Design the disc that shuts a 4 inch butterfly valve against 13.8 bar, a push of 11 kN, in oils and solvents carrying some salt water. From the disc's centre, its rim closes on a 101.6 mm rubber bore and its hubs press on rubber flats 48.9 mm away on both sides (moulded at 101 and 48.5 mm, before the rubber shrinks); the upper stem enters with a flat head (14 mm across flats on 18 mm) reaching in to 25 mm, its flats running out between 42 and 46 mm, and turns the disc with 68 N m, while the lower stem's 16 mm tip reaches in to 35.5 mm and carries the disc on a 16 x 18 x 12 mm bushing. As it swings it must clear a 97 mm pipe bore starting 26 mm from the centre. Quantity: 3,000 a year.

Salt water calls for 316. Investment casting gives the lens shape and the blended hubs directly, leaving only rim, hubs and sockets to finish.

The rim is ground to a 103 mm sphere, 0.7 mm into the shrunk rubber all round, with its edges rounded to 1 mm so they don't cut it. The web thins from 12 mm at the middle to 4 mm at the rim, to leave the flow room. Open, the disc's chord at the pipe is 89 mm, 4 mm clear a side.

The hubs are 25 mm across and end at 49.5 mm, 0.6 mm into the flats. The drive socket is cored 0.4 mm a side small and sized by a broach down to 24 mm; the cored hole runs on to 20 mm, to give the chips a place to go. Its flats lie parallel to the disc. The lower hub has an 18 mm seat for the bushing, and behind it a 16.5 mm hole to 34 mm keeps the stem's tip off the floor.

The model, in FreeCAD:

```python
"""Disc."""

import math

import FreeCAD as App
import Part
from FreeCAD import Vector

DISC_D, WEB_T, RIM_T, RIM_R = 103, 12, 4, 1
HUB_D, HUB_START, HUB_END, HUB_EDGE, HUB_BLEND = 25, 21, 49.5, 1.5, 4
PANELS, PANEL_DEPTH = [(-27, 1, 10, 32), (28, 1, 11, 20)], 0.7  # sunk for the markings: x, y, width, length
SPIGOT_Y, SOCKET_Y, CORE_Y, CORE_STOCK = 42, 24, 20, 0.4  # floors of the round seat, the drive socket and the chip room
TIP_HOLE, TIP_FLOOR = 16.5, 34  # room for the lower stem's tip
DRIVE_D = 18
FLATS = 14
DISC_BUSH_L = 12

ORIGIN, X, Y, Z = Vector(0, 0, 0), Vector(1, 0, 0), Vector(0, 1, 0), Vector(0, 0, 1)


def drive_socket(y, flats_end, stock=0):
    """The room that takes a flat head, from height y up, its flats along x. It is round above flats_end."""
    room = Part.makeCylinder(DRIVE_D / 2 - stock, HUB_END, Vector(0, y, 0), Y).rotated(ORIGIN, Y, 90)
    cheek = Part.makeBox(2 * DRIVE_D, flats_end, DRIVE_D, Vector(-DRIVE_D, 0, FLATS / 2 - stock))
    return room.cut([cheek, cheek.mirror(ORIGIN, Z)])


def lens(lift=0, reach=DISC_D / 2 + 10):
    """The disc's web, running on past the rim."""
    radius = ((DISC_D / 2) ** 2 + ((WEB_T - RIM_T) / 2) ** 2) / (WEB_T - RIM_T)

    def point(r, side):
        return Vector(r, 0, side * (WEB_T / 2 + lift - radius + math.sqrt(radius**2 - r**2)))

    outline = [
        Part.Arc(point(0, -1), point(reach / 2, -1), point(reach, -1)),
        Part.LineSegment(point(reach, -1), point(reach, 1)),
        Part.Arc(point(reach, 1), point(reach / 2, 1), point(0, 1)),
        Part.LineSegment(point(0, 1), point(0, -1)),
    ]
    return Part.Face(Part.Wire([g.toShape() for g in outline])).revolve(ORIGIN, Z, 360)


def disc_casting():
    """The disc without its sockets. Its rim lies on a sphere."""

    def rounding(degrees):
        a = math.radians(degrees)
        return Vector(
            HUB_D / 2 - HUB_EDGE + HUB_EDGE * math.cos(a),
            HUB_START + HUB_EDGE * math.tan(math.pi / 8) - HUB_EDGE * math.sin(a),
            0,
        )

    tip = Vector(0, HUB_START - HUB_D / 2, 0)
    corner = Vector(HUB_D / 2, DISC_D / 2 + 3, 0)
    end = Vector(0, DISC_D / 2 + 3, 0)
    outline = [
        Part.LineSegment(tip, rounding(45)),
        Part.Arc(rounding(45), rounding(22.5), rounding(0)),
        Part.LineSegment(rounding(0), corner),
        Part.LineSegment(corner, end),
        Part.LineSegment(end, tip),
    ]
    hub = Part.Face(Part.Wire([g.toShape() for g in outline])).revolve(ORIGIN, Y, 360)
    disc = hub.fuse([hub.mirror(ORIGIN, Y), lens()])

    # the seams between hubs and web lie low, within the width of the hubs
    x, y, z = HUB_D, DISC_D / 2 + 4, WEB_T / 2 + 1
    low = App.BoundBox(-x, -y, -z, x, y, z)
    seams = [e for e in disc.Edges if not e.Degenerated and low.isInside(e.BoundBox)]
    disc = disc.makeFillet(HUB_BLEND, seams).common(Part.makeSphere(DISC_D / 2))

    rim = []
    for e in disc.Edges:
        if e.Degenerated or e.Length <= HUB_END:
            continue
        middle = e.valueAt(e.getParameterByLength(e.Length / 2))
        if abs(middle.Length - DISC_D / 2) < 0.01:
            rim.append(e)
    disc = disc.makeFillet(RIM_R, rim).common(
        Part.makeBox(2 * DISC_D, 2 * HUB_END, DISC_D, Vector(-DISC_D, -HUB_END, -DISC_D / 2))
    )

    # turned so that the seam of its surface misses the panels
    floor = lens(-PANEL_DEPTH, DISC_D / 2).rotated(ORIGIN, Z, 90)
    for x, y, width, length in PANELS:
        panel = Part.makeBox(width, length, WEB_T, Vector(x - width / 2, y - length / 2, 0))
        panel = panel.makeFillet(2, [e for e in panel.Edges if e.BoundBox.ZLength > WEB_T / 2])
        disc = disc.cut(panel.cut(floor))
    return disc


def disc_core():
    """The drive socket as cast, with room below it for the broach's chips"""
    core = drive_socket(CORE_Y, DISC_D, CORE_STOCK)
    return core.makeFillet(1, [e for e in core.Edges if e.BoundBox.YMax < CORE_Y + 0.1])


lower_seat = Part.makeCylinder(DRIVE_D / 2, HUB_END, Vector(0, DISC_BUSH_L - HUB_END, 0), -Y)
tip_hole = Part.makeCylinder(TIP_HOLE / 2, HUB_END, Vector(0, -TIP_FLOOR, 0), -Y)

result = (
    disc_casting()
    .cut(lower_seat)
    .cut(drive_socket(SOCKET_Y, SPIGOT_Y))
    .cut(disc_core())
    .cut(tip_hole)
)
Part.show(result)
```
